A blower on a vacuum lifter needs its inlet and outlet silenced. The same piece carries the blower, about 50 kg, on the lifter's plate. Positions are from the motor's axis and the blower's pad face.

- Ports: 40 bore, at ±60 across and 130 below the axis.
- Foam sleeves: 70 outside, 44 inside; 195 long at the outlet, 130 at the inlet.
- Four M6 studs stand in the pad at ±92 across, 32 above and below the ports, and pass along the piece to an end plate.
- The motor above has a radius of 80.
- Seat: 200 below the axis, with M8 threads at ±116 across, 31 and 135 from the pad.
- A G1 1/4 relief valve enters the inlet side from outside, 40 from the pad, between the pad and the foam.
- Vacuum 0.15 bar; 120 a year.

Everything except the cross holes runs straight along the ports, so one extruded section can hold both ducts, the stud ways and the feet. Welding tubes and brackets would take far more labour 120 times a year.

The body is 210 x 90, with two 70 bores for the foam, and stays 5 below the motor. A void between the bores saves metal. Legs 6 thick end in toes on the seat, drilled 9 for M8.

An extrusion's holes wander, while the studs stand in a machined face. The stud ways are therefore 8 wide, which gives each M6 stud 1 mm all round. More than 5 of wall remains outside them and 6 toward the bores.

The side wall is 10 to 17 thick where the relief valve's thread is cut. The piece is sawn to 195, the long sleeve's length, drilled, tapped and powder-coated.

CAD program (CadQuery, mm):

```python
"""Silencer housing."""

import math
import cadquery as cq

CLEAR = {3: 3.4, 4: 4.5, 5: 5.5, 6: 6.6, 8: 9, 10: 11, 12: 13.5}
PIPE_D = 41.9


def corners(x, y, centre=(0, 0)):
    return [(centre[0] + i * x, centre[1] + j * y) for i in (-1, 1) for j in (-1, 1)]


PAN_TOP = 47
STRIP_T = 15
STRIP_TOP = PAN_TOP + STRIP_T
FOOT_T = 10
FOOT_TOP = STRIP_TOP + FOOT_T
BLOWER_AT = (-170, -60, 272)
PORT_X = 60
PORT_Y = -130
PAD_Z = 55
PORTS = [(-PORT_X, PORT_Y), (PORT_X, PORT_Y)]  # outlet, inlet
MUFFLER = (210, 90)
MUFFLER_R = 22
MUFFLER_L = 195
MUFFLER_BORE = 70
MUFFLER_VOID = (38, 78)
RELIEF_AT = (MUFFLER[0] / 2, PORT_Y, 40)
RELIEF_WALL = MUFFLER[0] / 2 - PORT_X - math.sqrt(MUFFLER_BORE**2 - PIPE_D**2) / 2
TIES = corners(92, 32, (0, PORT_Y))
STUD_WAY = 8  # extruded, with room round the M6 studs for the profile's scatter and twist
LEG_X, LEG_T, TOE_X, TOE_BOLT_X, TOE_BOLTS_Z = 80, 6, 128, 116, (86, 190)
SOLE_Y = FOOT_TOP - BLOWER_AT[2]


def rounded_bar(width, height, r):
    return (
        cq.Workplane("XY", origin=(0, PORT_Y, 0))
        .rect(width, height)
        .extrude(MUFFLER_L)
        .edges("|Z")
        .fillet(r)
    )


leg = (
    cq.Workplane("XY")
    .moveTo(LEG_X, PORT_Y)
    .lineTo(LEG_X, SOLE_Y + 2)
    .tangentArcPoint((2, -2))
    .lineTo(TOE_X, SOLE_Y)
    .lineTo(TOE_X, SOLE_Y + LEG_T - 2)
    .tangentArcPoint((-2, 2))
    .lineTo(LEG_X + LEG_T + 3, SOLE_Y + LEG_T)
    .tangentArcPoint((-3, 3))
    .lineTo(LEG_X + LEG_T, PORT_Y)
    .close()
    .extrude(MUFFLER_L)
)

ports = cq.Workplane("XY").pushPoints(PORTS).circle(MUFFLER_BORE / 2).extrude(MUFFLER_L)
stud_ways = cq.Workplane("XY").pushPoints(TIES).circle(STUD_WAY / 2).extrude(MUFFLER_L)

TOE_HOLES = [(s * TOE_BOLT_X, z - PAD_Z) for z in TOE_BOLTS_Z for s in (-1, 1)]
toe_holes = (
    cq.Workplane("XZ", origin=(0, SOLE_Y, 0))
    .pushPoints(TOE_HOLES)
    .circle(CLEAR[8] / 2)
    .extrude(-LEG_T)
)

relief = cq.Workplane("YZ", origin=RELIEF_AT).circle(PIPE_D / 2).extrude(-RELIEF_WALL - 1)

housing = (
    rounded_bar(*MUFFLER, MUFFLER_R)
    .union(leg)
    .union(leg.mirror("YZ"))
    .cut(rounded_bar(*MUFFLER_VOID, 6))
    .cut(ports)
    .cut(stud_ways)
    .cut(toe_holes)
    .cut(relief)
)

result = housing
```
